Please design the top end of a lifting column. The innermost tube is 180 mm square with an 8 mm wall; its outer faces are later milled to 177 mm. On top of the column lies a head plate, 13 mm thick where it bears, with a 115.3 mm bore. On that sits a slewing ring with a 115 mm bore and eight 9 mm holes on a 139 mm circle. M8 screws come down through ring and plate and reach 13 mm below the plate's underside. Your part has to hold them and centre both pieces on the tube's axis.

The load above weighs 4.9 kN and its centre can be 210 mm off the axis. Chains and a screw inside the tube need oil now and then, without taking the top apart. We build twelve columns a year.

One piece closes the tube, takes the screws and centres what lies above. It is a 15 mm plate, 177 mm square to match the milled tube, with a round spigot on top. I have it flame-cut from thick S235, then faced and turned in a four-jaw chuck, so spigot and bearing face are true to each other.

With a square lower edge, the plate would leave no room for its weld. Its edges stand 1.5 mm inside those of the unmilled tube, and a bead laid on that ledge is cut away when the tube is milled to 177 mm. So its lower edge has a chamfer of 5 mm x 45 degrees all round. The weld fills this groove and is milled flush with the tube, and 1.5 mm of the plate's underside still rests on the 6.5 mm of wall that milling leaves.

The spigot is 114.95 mm across and 16 mm high. It passes the 13 mm head plate and enters the slewing ring by 3 mm, enough to centre it.

Eight M8 threads go through the plate, tapped after it is welded to the tube. The off-centre load makes 4.9 x 0.21 = 1.03 kN m, which is 4 x 1,030 / (8 x 0.139) = 3.7 kN on the worst screw. The 13 mm of thread in use carries that easily.

An 80 mm hole through the middle lets an oil can reach chains and screw. A rubber plug closes it.

CAD program (CadQuery, mm):

```python
"""Column cap."""

import cadquery as cq

SLEW_BORE = 115
SLEW_INNER_SCREWS = 139
HEAD_Z, HEAD, CAP = 881, (460, 490, 15), 15
FACED = 1
CAP_TOP, RING_Z = HEAD_Z + FACED, HEAD_Z + HEAD[2] - FACED
INNER_TUBE = (180, 8)  # across, wall
SKIM = 1.5  # milled off each outer face of the two moving tubes: these faces are the guideways

CAP_SPIGOT, CAP_HOLE = RING_Z - CAP_TOP + 3, 80  # chains and screw are oiled through the plugged hole
CAP_GROOVE = 5  # chamfer for the weld to the tube, which is milled flush

across = INNER_TUBE[0] - 2 * SKIM

cap = (
    cq.Workplane("XY")
    .rect(across, across)
    .extrude(-CAP)
    .edges("|Z")
    .fillet(2 * INNER_TUBE[1] - SKIM)
    .faces("<Z")
    .edges()
    .chamfer(CAP_GROOVE)
    .faces(">Z")
    .workplane(origin=(0, 0, 0))
    .circle((SLEW_BORE - 0.05) / 2)
    .extrude(CAP_SPIGOT)
    .faces(">Z")
    .workplane(origin=(0, 0, 0))
    .hole(CAP_HOLE)
    .faces("<Z")
    .workplane(origin=(0, 0, 0))
    .polarArray(SLEW_INNER_SCREWS / 2, 0, 360, 8)
    .hole(8)
)

result = cap
```
